The core of a servo motor's rotor is built from thin sheets, 90 mm in all, as two 45 mm packs on a 36 mm shaft seat with a 6 mm key that stands 2.5 mm out of it. Each pack carries eight ferrite arcs of 33 mm inner radius, each spanning 40°, and the two rows must sit 7.5° apart to cancel cogging against twelve stator teeth. The packs are shrunk on hot, pass 15 N m and turn at up to 2500 rpm; 540,000 sheets are needed a year.

Half a million flat sheets a year justify a progressive die. The strip is 0.5 mm electrical steel with bonding varnish, so each pack cures into one block before its bore is ground. The die punches the bore at 35.8 mm, which leaves 0.1 mm all round to grind away to the finished 36 mm. Punched at 36 mm it would leave nothing to grind, and opening it by only 0.035 mm would cost the whole shrink fit.

I want one sheet for both rows. The keyway therefore lies 3.75° off the middle of a gap between two magnets: turn a pack over and its magnets shift by twice that, the 7.5° required.

Eight ribs, 2.6 mm wide and 1 mm high, stand on the 66 mm outline. At that radius neighbouring magnets leave 33 × 5° = 2.9 mm, so the ribs place them for gluing with little play. Eight 7 mm holes lighten the sheet. They lie behind the middles of the magnets, where the flux parts to both sides, and leave 4 mm of steel inside and outside them, but only 2.7 mm between one hole and the keyway's corner. The keyway is 6.1 mm wide, an easy fit, because the key only sets the angle. The shrink fit carries the torque: the shaft's seat is 0.035 mm over the ground bore, and a pressure of just 1 MPa there would hold 0.12 × 1 × π × 36² × 90 / 2 = 22,000 N mm, or 22 N m.

The part in build123d (millimetres):

```python
"""Rotor lamination."""

from math import cos, radians, sin
from build123d import *

KEY = (6, 6, 3.5, 2.8)
SHEET = 0.5
POLES, CORE_D, CORE_BORE, ROW_SHIFT = 8, 66, 36, 7.5
CORE_RIB, CORE_HOLE, CORE_HOLE_CIRCLE = (1, 2.6), 7, 51
PUNCHED_PLAY = 0.1
GRINDING_STOCK = 0.2                # on the bore's diameter: the cured pack is ground to CORE_BORE, from which the keyway's depth is measured


def polar(circle, angles):
    """Places at the given angles on a circle of that diameter."""
    return [(circle / 2 * cos(radians(a)), circle / 2 * sin(radians(a))) for a in angles]


RIB_ANGLE = 90 + ROW_SHIFT / 2      # a rib's place against the keyway: a sheet that is turned over shifts its row of magnets
CORE_HOLES = polar(CORE_HOLE_CIRCLE, [RIB_ANGLE + (k + 0.5) * 360 / POLES for k in range(POLES)])


def core_keyway():
    with BuildSketch() as keyway, Locations((0, CORE_BORE / 2)):
        RectangleRounded(KEY[0] + PUNCHED_PLAY, 2 * KEY[3], 0.25)
    return keyway.sketch


with BuildPart() as sheet:
    with BuildSketch():
        Circle(CORE_D / 2)
        with PolarLocations(CORE_D / 2, POLES, RIB_ANGLE):
            RectangleRounded(2 * CORE_RIB[0], CORE_RIB[1], 0.4)
        Circle((CORE_BORE - GRINDING_STOCK) / 2, mode=Mode.SUBTRACT)
        add(core_keyway(), mode=Mode.SUBTRACT)
        with Locations(*CORE_HOLES):
            Circle(CORE_HOLE / 2, mode=Mode.SUBTRACT)
    extrude(amount=SHEET)

result = sheet.part
```
